Inside the bellows of a vacuum robot's lift stands a column that carries the turning turret on its main bearing. It is also part of the vacuum wall.

Datum: its foot.

- Foot: stands in a 120 mm recess, 2 mm deep, on an O-ring of 106 mm bore. Eight M5 screws on a 94 mm circle reach 10 mm in.
- Main bearing: 90 mm outside, 13 mm wide, lower face at 147 mm. A lock nut of 80 mm diameter turns below it.
- A seal housing, 120 mm across, clamps the bearing from above with eight M4 screws on a 110 mm circle that reach 9.4 mm in. Its underside lies at 152.3 mm. All the clamping force must go through the bearing, and the joint must be gas-tight.
- The bellows round it has a 126 mm bore.
- Air pushes up with 1.65 kN; the arms tip it with an estimated 40 N m. Wafers, 704 mm out, must land within 0.2 mm.
- Vacuum outside, air inside, 80 °C bakes.
- Yearly need: 150.

Stiffness matters more here than strength, since any tilt of the column grows toward the wafer. A tube of 119.9 mm outside and 108 mm inside, the widest that leaves the bellows 3 mm a side, tilts 40,000 × 152/(69,000 × 3.47e6) = 0.000025 rad. That is 0.02 mm at 704 mm.

It is turned from 6061 tube and hollowed from both ends. The wall is 6 mm in the middle. At both ends the bore narrows to 82 mm, which gives the M5 and M4 threads metal and the bearing a 4 mm wide shoulder, and still lets the 80 mm lock nut turn.

The bearing's seat is only 5 mm deep, so the column ends at 152 mm, 0.3 mm below the housing. The screws therefore press on the bearing and nothing else. An O-ring of 2 mm cord bridges that gap; its groove is 1.26 mm deep, which squeezes it by 22 %. Seat and head are cut in one chucking, so they run true.

CAD program (CadQuery, mm):

```python
"""Lift column."""

import math
import cadquery as cq

LIFT_STROKE = 130  # one fork pitch and the pick stroke
OVERTRAVEL = 1
FLANGE_UNDER = 461
CARRIAGE_TOP = FLANGE_UNDER - 1 - OVERTRAVEL - LIFT_STROKE
BELLOWS_FLANGE_T = 6
COLUMN_D, COLUMN_BORE, COLUMN_ROOM, COLUMN_Z = 120, 82, 108, (CARRIAGE_TOP + BELLOWS_FLANGE_T - 2, 485)
COLUMN_FOOT_CIRCLE = 94
COLUMN_HEAD_CIRCLE, COLUMN_HEAD_SEAL = 110, (95, 2)
MAIN_BEARING, MAIN_BEARING_Z = dict(bore=60, outside=90, width=13, pitch=74.2, roller=4.9), 480
HOUSING_GAP = 0.3
COARSE = {1.6: 0.35, 2: 0.4, 3: 0.5, 4: 0.7, 5: 0.8, 6: 1, 10: 1.5}


def circle(d, count, start=0):
    return [(d / 2 * math.cos(a), d / 2 * math.sin(a)) for a in (math.radians(start + 360 * k / count) for k in range(count))]


def turned(profile, zero=0):
    """Revolves (diameter, height) about z. The height zero becomes z = 0."""
    points = [(d / 2, z - zero) for d, z in profile]
    return cq.Workplane("XZ").polyline(points).close().revolve(360, (0, 0, 0), (0, 1, 0))


def tap(face, points, m, depth):
    """A blind thread; its core hole runs two pitches further."""
    core, end = m - COARSE[m], -depth - 2 * COARSE[m]
    hole = turned([(0, 0), (m, 0), (m, -depth), (core, -depth), (core, end), (0, end - 0.3 * core)]).val()
    return face.pushPoints(points).eachpoint(lambda mouth: hole.moved(mouth), True)


def groove_section(seal, z):
    """Of a groove that squeezes the O-ring by 22 % against the neighbour's face at height z."""
    bore, cord = seal
    floor = z - 0.78 * cord
    return [(bore, z), (bore + 2.7 * cord, z), (bore + 2.7 * cord, floor), (bore, floor)]


COLUMN_FOOT_SCREWS = circle(COLUMN_FOOT_CIRCLE, 8)
COLUMN_HEAD_SCREWS = circle(COLUMN_HEAD_CIRCLE, 8)
SEAL_HOUSING_Z = COLUMN_Z[1] + HOUSING_GAP

z0, top = COLUMN_Z
d, seat = COLUMN_D - 0.1, MAIN_BEARING["outside"]
foot = cq.Workplane(cq.Plane(origin=(0, 0, 0), xDir=(1, 0, 0), normal=(0, 0, -1)))
head = cq.Workplane("XY", origin=(0, 0, top - z0))

column = (
    turned([(COLUMN_BORE, z0), (d - 1, z0), (d, z0 + 0.5), (d, top), (seat, top), (seat, MAIN_BEARING_Z), (COLUMN_BORE, MAIN_BEARING_Z),
            (COLUMN_BORE, MAIN_BEARING_Z - 3), (COLUMN_ROOM, MAIN_BEARING_Z - 29), (COLUMN_ROOM, z0 + 33), (COLUMN_BORE, z0 + 9)], z0)
    .cut(turned(groove_section(COLUMN_HEAD_SEAL, SEAL_HOUSING_Z - z0)))
    .cut(tap(foot, COLUMN_FOOT_SCREWS, 5, 11))
    .cut(tap(head, COLUMN_HEAD_SCREWS, 4, 11))
)

result = column
```
